A musical movement must start when a knob is nudged and stop when its tune ends. One lever does both. Coordinates are from its pivot: x right, y rear, heights from the pivot's seat.

- Pivot: a 3 mm bush, with 1.35 mm under its flange.
- Cylinder wheel: its face is at x = 13.4. Once per tune a 3.2 mm hole through its 1.5 mm thickness passes y = -19 at height 0.65.
- Fly shaft at (10.4, -52.6), with an arm of 5 mm radius, 1.6 mm wide, at heights -0.2 to 1.3. Catch it when the hole comes round; clear it at all other times.
- A guide slot at y = -38.5 is 1.6 mm high, from height -0.1. It is open to the left and ends at x = 1.8.
- The knob's M2 thread points along x at y = 0, height -4, with its shoulder at x = -23.8. It can turn the lever 6 degrees. An M2 nut, soldered to the lever behind the thread's hole, holds it.
- A spring presses the tail with 0.4 to 1.7 N.
- 40 a year.

All three jobs lie nearly in one plane, so the lever is a single 1.2 mm laser blank with one bend. It fits under the bush's flange and in the guide slot. The tail has to fold down to the knob, so the steel is S355, which bends cold over a 1.2 mm inside radius.

The nose enters the wheel's hole by 1.2 mm. While the tune plays, it rides on the wheel's face and turns the lever 1.2 / 19 = 3.6 degrees. The finger, 53 mm from the pivot, then stands back 3.4 mm. It overlaps the arm's circle by 1.7 mm when at rest, so it clears it by about 1.6 mm when running. A full 6 degree push draws the nose back 2 mm, well out of its hole.

The long arm tapers to 2 mm towards the finger. The folded tab is 5.4 mm wide, with a 2.1 mm hole for the knob's thread.

The model, in build123d:

```python
"""Stop lever. Its origin is on the pivot's axis at the lever's underside, 0.05 mm above the pivot's seat."""

import math
from collections import namedtuple
from build123d import *

DOWN = (0, 0, -1)
RIGHT = (1, 0, 0)
PITCH = {1.6: 0.35, 2: 0.4, 2.5: 0.45, 3: 0.5}  # ISO metric coarse threads
Bore = namedtuple("Bore", "kind at along d depth through", defaults=[False])  # kind: drill, ream, steady (reamed through both pieces), tap or sink
AXIS_Y, AXIS_Z = 2, 35.6
STEEL_T = 1.2  # the lever's sheet
BUSH_D = 3
STOP_AT = (-24, 21)
WHEEL_X = -10.6
MODULE = 0.4
WHEEL_TEETH = 80
SECOND_TEETH = 48
WORM_WHEEL_TEETH = 42
LEAVES = 8
WORM_STARTS, WORM_ANGLE = 2, 25
WORM_PITCH_R = WORM_STARTS * MODULE / math.sin(math.radians(WORM_ANGLE)) / 2
WORM_WHEEL_R = WORM_WHEEL_TEETH * MODULE / math.cos(math.radians(WORM_ANGLE)) / 2
SECOND_ANGLE, THIRD_ANGLE = 158, 231
WORM_X = -13.6
STOP_ARM_R = 5
Z_STOP = 45
STOP_NOSE = 1.2
STOP_LAP = 1.7
TAB_X = -47.8
Z_TRIP = 41


def polar(radius, angle, centre=(0, 0)):
    return centre[0] + radius * math.cos(math.radians(angle)), centre[1] + radius * math.sin(math.radians(angle))


SECOND_AT = polar(MODULE * (WHEEL_TEETH + LEAVES) / 2, SECOND_ANGLE, (AXIS_Y, AXIS_Z))
THIRD_AT = polar(MODULE * (SECOND_TEETH + LEAVES) / 2, THIRD_ANGLE, SECOND_AT)
WORM_Y = THIRD_AT[0] - WORM_WHEEL_R - WORM_PITCH_R


def drill(bores):
    """Cuts holes: blind ones end in the drill's point, and a thread has its core hole beyond it."""
    tools = []
    for b in bores:
        r, end = b.d / 2, b.depth
        side = [(0, -0.5), (r, -0.5), (r, end)]
        if b.kind == "sink":
            side = [(0, 0), (b.d, 0), (r, r), (r, end)]
        if b.kind == "tap" and not b.through:
            r, end = r - PITCH[b.d] / 2, end + 2 * PITCH[b.d]
            side += [(r, b.depth), (r, end)]
        side.append((0, end + 0.6 * r * (not b.through)))
        section = Face(Wire.make_polygon([(x, 0, z) for x, z in side]))
        tools.append(Plane(b.at, z_dir=b.along) * Solid.revolve(section, 360, Axis.Z))
    add(tools, mode=Mode.SUBTRACT)


def holes(kind, points, d, thickness):
    """Holes through a plate that lies on z = 0."""
    return [Bore(kind, (x, y, thickness), DOWN, d, thickness, True) for x, y in points]


BUSH_HOLE = holes("ream", [(0, 0)], BUSH_D + 0.05, STEEL_T)
STOP_ARM_W = 1.6
TAB_BEND_R, TAB_W = 1.2, 5.4
TAB_Z, TAB_FACE = Z_TRIP - Z_STOP - 0.05, TAB_X - STOP_AT[0]
TAB_ROOT, TAB_END = TAB_FACE + STEEL_T + TAB_BEND_R, TAB_Z - 2.5
STOP_LEVER_HOLES = [*BUSH_HOLE, Bore("drill", (TAB_FACE, 0, TAB_Z), RIGHT, 2.1, STEEL_T, True)]


def stop_lever_plan():
    """Nose for the cylinder wheel, finger for the stop arm, and tail for the trip."""
    nose_x, nose_y = WHEEL_X - STOP_AT[0], AXIS_Y - STOP_AT[1]
    tip_x, tip_y = WORM_X - STOP_ARM_R + STOP_LAP - STOP_AT[0], WORM_Y - STOP_ARM_W / 2 - 0.02 - STOP_AT[1]
    with BuildSketch() as plan:
        Polygon((-2.8, 0), (-1, tip_y - 1.8), (tip_x, tip_y - 1.8), (tip_x, tip_y), (1, tip_y), (1.6, nose_y - 3), (nose_x, nose_y - 2.8), (nose_x, nose_y - 0.6), (nose_x + STOP_NOSE, nose_y - 0.6),
                (nose_x + STOP_NOSE, nose_y + 0.6), (nose_x - 0.3, nose_y + 0.6), (1.9, nose_y + 1.6), (2.8, 0), align=None)
        Circle(3.2)
        Rectangle(-TAB_ROOT, TAB_W, align=(Align.MAX, Align.CENTER))
    return plan.sketch


plan = stop_lever_plan()
with BuildPart() as lever:
    extrude(plan, STEEL_T)
    with BuildSketch(Plane.XZ):
        with Locations((TAB_ROOT, -TAB_BEND_R)):
            Circle(TAB_BEND_R + STEEL_T)
            Circle(TAB_BEND_R, mode=Mode.SUBTRACT)
            Rectangle(5, 5, align=(Align.MAX, Align.MIN), mode=Mode.INTERSECT)
        with Locations((TAB_FACE, TAB_END)):
            Rectangle(STEEL_T, -TAB_BEND_R - TAB_END, align=Align.MIN)
    extrude(amount=TAB_W / 2, both=True)
    drill(STOP_LEVER_HOLES)

result = lever.part
```
